A driverless crate cart has a welded steel frame. On each side the low main rail is interrupted to make room for a drive wheel, and this part carries the frame across the gap.

- It joins two upright posts of 40 mm square steel tube, whose facing sides are 300 mm apart.
- The wheel below is 160 mm in diameter and 50 mm wide. At full travel its top reaches 175 mm above the floor.
- The frame's upper rail has its underside 303 mm above the floor. The part must lie between the two.
- Worst load: 2.4 kN of pull along the part, together with 300 N of vertical shear across the gap.
- The frame is welded, then washed and powder coated as a whole. It works indoors.
- 40 are needed a year.

The part is welded between two steel posts, so it is steel as well: S235 square tube, sawn square to 300 mm. A 40 mm section matches the posts' width and leaves room above and below in the 128 mm between wheel and upper rail.

With a 3 mm wall the section is about 430 mm². The pull of 2.4 kN gives about 6 MPa. The shear bends the ends with 300 N × 150 mm = 45 N m, which adds about 9 MPa. Strength is no issue, and the wall is easy to weld.

Both ends are closed by the posts' faces. Air heated by the last weld would blow out through the molten seam, so a 4 mm vent goes through the lower wall at mid-length, where the bending from shear is zero.

At 40 a year, a saw cut and one drilled hole need no tooling.

The model, in CadQuery:

```python
"""Arch rail. Spans the wheel bay between two posts.

The origin is the middle of the tube, 225 mm above the floor; the tube runs along Y, and Z is up.
"""

import cadquery as cq

TUBE, THICK_WALL, FRAME_CORNER = 40, 3, 4
PIVOT_CROSS = 170
ARCH_LENGTH = 2 * PIVOT_CROSS - TUBE
VENT_D = 4

bore_width = TUBE - 2 * THICK_WALL
inside = (
    cq.Workplane("XY")
    .box(bore_width, ARCH_LENGTH, bore_width)
    .edges("|Y")
    .fillet(FRAME_CORNER - THICK_WALL)
)
vent = (
    cq.Workplane("XY", origin=(0, 0, -TUBE / 2))
    .circle(VENT_D / 2)
    .extrude(TUBE / 2)
)

rail = (
    cq.Workplane("XY")
    .box(TUBE, ARCH_LENGTH, TUBE)
    .edges("|Y")
    .fillet(FRAME_CORNER)
    .cut(inside)
    .cut(vent)
)

result = rail
```
